- Carries a prosthetic thumb from a swivel at the wrist to its knuckle.
- Datum: swivel axis at x = 0, along y; base face at y = 0, skin toward -y; z = 0 is the face beside the drive bar. The swivel axis lies at z = 4.9.
- Swivel: a 3.9 mm bush with 3.25 mm from base to flange, shared with an 8 mm disc spring, 0.45 mm high when squeezed. A 2 mm dowel at x = 6 must limit the swing to ±30°.
- Knuckle: drive-bar pin, 3.015 mm shank, at (69, 1.4); rocker bar on an M2.5 screw and 3.9 mm bush at (59.8, -0.3). The bars run on faces 6.5 mm apart.
- The drive bar's heel, 5.5 mm long, must be stopped when the thumb opens by 40°. It then points back from the pin, 21° toward the skin.
- A skin pad with a 4.9 mm stem sits at x = 53.
- Load: 20 N of pinch, 133 mm from the swivel. Washed. Keep it light; 200 a year.

Faces, slots and holes in three directions make this a milled part, cut from 17-4 PH stainless flat bar in the solution-treated state. After milling it is aged to condition H1025, four hours at 550 °C, in a vacuum so that it stays bright. It then yields at about 1000 MPa, and stands washing about as well as 304. Ageing shrinks it by less than 0.1%, so the holes keep their fits.

At the swivel the arm is 9.8 mm wide and 3.6 mm thick. It bends toward the skin to bring the pad down, and thins to 3.0 mm on the slope and 2.7 mm at the pad. A window 41 mm long and 7 mm wide lightens it and leaves two rails of 1.4 mm. At the window's rear end, 20 N × 121 mm = 2.4 N m on 2 × 1.4 × 3.6²/6 = 6.05 mm³ gives 400 MPa. On the slope, at x = 33, 20 N × 100 mm on 2 × 1.4 × 3.0²/6 = 4.2 mm³ gives 480 MPa, and the 0.4 mm chamfer along one rail brings that to 500 MPa. The weakest section is beside the dowel's slot, where only 0.9 mm of width is left on each side: the chamfer takes 0.2 of their 3.8 mm³, and 20 N × 128 mm / 3.6 mm³ = 710 MPa. This section sets the steel: cold-drawn 304 yields at about 500 MPa, and would bend there at 14 N of pinch. The aged 17-4 PH yields at 1.4 times the 710 MPa, so the arm carries the full 20 N.

From x = 56.6 the arm steps down to 6.5 mm, so the rocker bar lies over its slim end. A wall on the skin side reaches into the drive bar's plane and stops the heel. At the swivel a counterbore leaves 2.8 mm, which with the spring's 0.45 mm fills the bush. An arc slot round the dowel ends the swing.

CAD program (OpenSCAD, mm):

```openscad
/*
Thumb arm. A bent bar from the swivel to a shoulder. Its slim end runs on under the rocker bar, and carries both bars.

Here the face beside the drive bar is z = 0.5, so every z is 0.5 mm more than from the brief's datum, and the swivel axis lies at z = 5.4.
Steel: 17-4 PH, aged to condition H1025 after milling. The rails beside the dowel's slot need its yield of 1000 MPa.
*/

$fn = 96;
EPS = 0.01;

LINK = 3;  // thickness of every link
M25 = 2.5;
EYE_D = 4;  // eyes are reamed
EYE_LEAD = 0.2;
EYE_LENGTH = 2.8;  // an eye is faced to length, so the sheet's tolerance stays out of the end play
END_PLAY = 0.15;
GAP = 0.3;
JOURNAL = GAP + EYE_LENGTH + END_PLAY;  // from the shoulder to the head
SHANK_D = 3;
PILOT = 0.5;
TAP_RELIEF_D = 3.2;  // behind the screws' threads
TAP_RELIEF = 2.5;
ANVIL_R = 3.3;
SIDE_Z = 7;  // the faces that the rocker bar and the drive bar lie against
LUG_Z = 0.5;
ROCKER_Z = SIDE_Z + GAP;
DRIVE_Z = LUG_Z - GAP - LINK;
THUMB_A = [69, 1.4];  // arm: drive bar
THUMB_B = [59.8, -0.3];  // arm: rocker bar
THUMB_RANGE = [-40, 15];
HEEL_DIRECTION = 161;  // a spur that lands under the arm when the thumb is open
HEEL_LEFT = 0.4;
DISC_HEIGHT = 0.6;
DISC_TRAVEL = 0.15;
DISC_SEAT_D = 8.2;
ARM_GRIP = JOURNAL - DISC_HEIGHT + DISC_TRAVEL;
THUMB_SWING = 30;  // a dowel in an arc slot ends the swivel
DOWEL_X = 6;
DOWEL_PLAY = 0.2;
DOWEL_D = 2;
ARM_THICK = 3.6;
ARM_WIDTH = ROCKER_Z + LINK - LUG_Z;
ARM_MID = LUG_Z + ARM_WIDTH / 2;
ARM_CHAMFER = 0.4;
STOP_X = [55, 66.8];  // on the skin side a wall reaches down to the drive bar's plane, and is the anvil of its heel
STOP_Y = -2.1;
PAD_Y = -3.9;
SHOULDER_X = 56.6;
LUG_R = 2.5;
LUG_END = THUMB_A.x + LUG_R;
LUG_HIGH = THUMB_A.y + LUG_R;
// corners as [x, y, radius]
ARM_SIDE = [
    [-ARM_WIDTH, 0], [29, 0, 30], [44, PAD_Y, 20], [58.5, PAD_Y, 22], [LUG_END, -0.6, LUG_R], [LUG_END, LUG_HIGH, LUG_R],
    [67.5, LUG_HIGH, 10], [54.3, 1.6, 0.6], [54.3, -1.2, 2.1], [45.5, -1.2, 20], [27, ARM_THICK, 30], [-ARM_WIDTH, ARM_THICK],
];
WINDOW_X = [8.4, 49.4];  // a window lightens the arm
WINDOW_WIDTH = 7;
PAD_X = 53;
PAD_STEM = 5;

opened = HEEL_DIRECTION - THUMB_RANGE[0];

// The points of an outline with rounded corners, counterclockwise, moved inward by inset.
function outline(corners, inset = 0) =
    let (n = len(corners), steps = $fn / 4)
    [for (i = [0 : n - 1])
        let (
            c = corners[i],
            before = corners[(i + n - 1) % n],
            after = corners[(i + 1) % n],
            p = [c.x, c.y],
            d1 = p - [before.x, before.y],
            d2 = [after.x, after.y] - p,
            heading = atan2(d1.y, d1.x),
            turn = atan2(d1.x * d2.y - d1.y * d2.x, d1 * d2),
            inward = [-sin(heading), cos(heading)] - tan(turn / 2) * [cos(heading), sin(heading)],
            r = len(c) > 2 ? sign(turn) * c[2] : 0  // negative in an inner corner
        )
        each r == 0
            ? [p + inset * inward]
            : [for (k = [0 : steps])
                let (a = heading + turn * k / steps)
                p + r * inward + (r - inset) * [sin(a), -cos(a)]]
    ];

function arc(r, from, to, steps = 24) =
    [for (k = [0 : steps]) let (a = from + (to - from) * k / steps) r * [cos(a), sin(a)]];

// The bar down to the anvil's face, with a chamfer around its top face.
module bar() {
    side = outline(ARM_SIDE);
    top = outline(ARM_SIDE, ARM_CHAMFER);
    n = len(side);
    high = LUG_Z + ARM_WIDTH;
    polyhedron(
        points = concat(
            [for (p = side) [p.x, p.y, DRIVE_Z]],
            [for (p = side) [p.x, p.y, high - ARM_CHAMFER]],
            [for (p = top) [p.x, p.y, high]]
        ),
        faces = concat(
            [[for (i = [0 : n - 1]) i]],
            [[for (i = [0 : n - 1]) 3 * n - 1 - i]],
            [for (k = [0, n], i = [0 : n - 1])
                let (j = (i + 1) % n)
                each [[k + i, k + n + i, k + n + j], [k + i, k + n + j, k + j]]]
        ),
        convexity = 6
    );
}

module anvil() {
    difference() {
        intersection() {
            translate([STOP_X[0], -10]) square([STOP_X[1] - STOP_X[0], 20]);
            union() {
                translate(THUMB_A) rotate(opened) translate([-20, HEEL_LEFT]) square([40, 12]);
                translate([STOP_X[0] - 1, STOP_Y - 5]) square([20, 5]);
            }
        }
        translate(THUMB_A) circle(ANVIL_R);
    }
}

// The room for the drive bar, around the anvil.
module drive_room() {
    translate([0, 0, DRIVE_Z - 1])
        linear_extrude(LUG_Z - DRIVE_Z + 1, convexity = 6)
            difference() {
                translate([-20, -20]) square([100, 40]);
                anvil();
            }
}

// Extrudes a profile through the arm's thickness; its origin is on the swivel axis.
module across() {
    translate([0, 0, ARM_MID])
        rotate([90, 0, 0])
            linear_extrude(20, center = true, convexity = 6)
                children();
}

module swivel_end() {
    difference() {
        translate([-ARM_WIDTH - 1, -ARM_WIDTH]) square([ARM_WIDTH + 1, 2 * ARM_WIDTH]);
        circle(ARM_WIDTH / 2);
    }
}

module window() {
    hull()
        for (x = [WINDOW_X[0] + WINDOW_WIDTH / 2, WINDOW_X[1] - WINDOW_WIDTH / 2])
            translate([x, 0]) circle(d = WINDOW_WIDTH);
}

module dowel_slot() {
    half = THUMB_SWING - DOWEL_PLAY / 2 / DOWEL_X * 180 / PI;
    r = (DOWEL_D + DOWEL_PLAY) / 2;
    step = 180 / 48;
    polygon(concat(
        arc(DOWEL_X + r, -half, half),
        [for (p = arc(r, half + step, half + 180 - step, 46)) p + DOWEL_X * [cos(half), sin(half)]],
        arc(DOWEL_X - r, half, -half),
        [for (p = arc(r, 180 - half + step, 360 - half - step, 46)) p + DOWEL_X * [cos(half), -sin(half)]]
    ));
}

// The drive bar's pin, countersunk at the lug's face.
module pin_hole() {
    translate([THUMB_A.x, THUMB_A.y, LUG_Z - EPS]) {
        cylinder(d = SHANK_D, h = SIDE_Z - LUG_Z + 1);
        cylinder(d1 = SHANK_D + 2 * (EYE_LEAD + EPS), d2 = SHANK_D, h = EYE_LEAD + EPS);
    }
}

// The rocker bar's thread, with a pilot for its bush and a relief behind it.
module bush_hole() {
    depth = SIDE_Z - LUG_Z + 1;
    translate([THUMB_B.x, THUMB_B.y, 0]) {
        translate([0, 0, SIDE_Z - depth]) cylinder(d = M25, h = depth + EPS);
        translate([0, 0, SIDE_Z - PILOT]) cylinder(d = EYE_D, h = PILOT + 1);
        translate([0, 0, LUG_Z + TAP_RELIEF - LINK]) cylinder(d = TAP_RELIEF_D, h = LINK);
    }
}

difference() {
    bar();
    drive_room();
    across() swivel_end();
    translate([SHOULDER_X, -10, SIDE_Z]) cube([20, 20, 10]);
    across() {
        window();
        dowel_slot();
        circle(d = EYE_D);
        translate([PAD_X, 0]) circle(d = PAD_STEM);
    }
    pin_hole();
    bush_hole();
    // the disc's seat
    translate([0, ARM_GRIP, ARM_MID])
        rotate([-90, 0, 0])
            cylinder(d = DISC_SEAT_D, h = ARM_THICK - ARM_GRIP + 1);
}
```
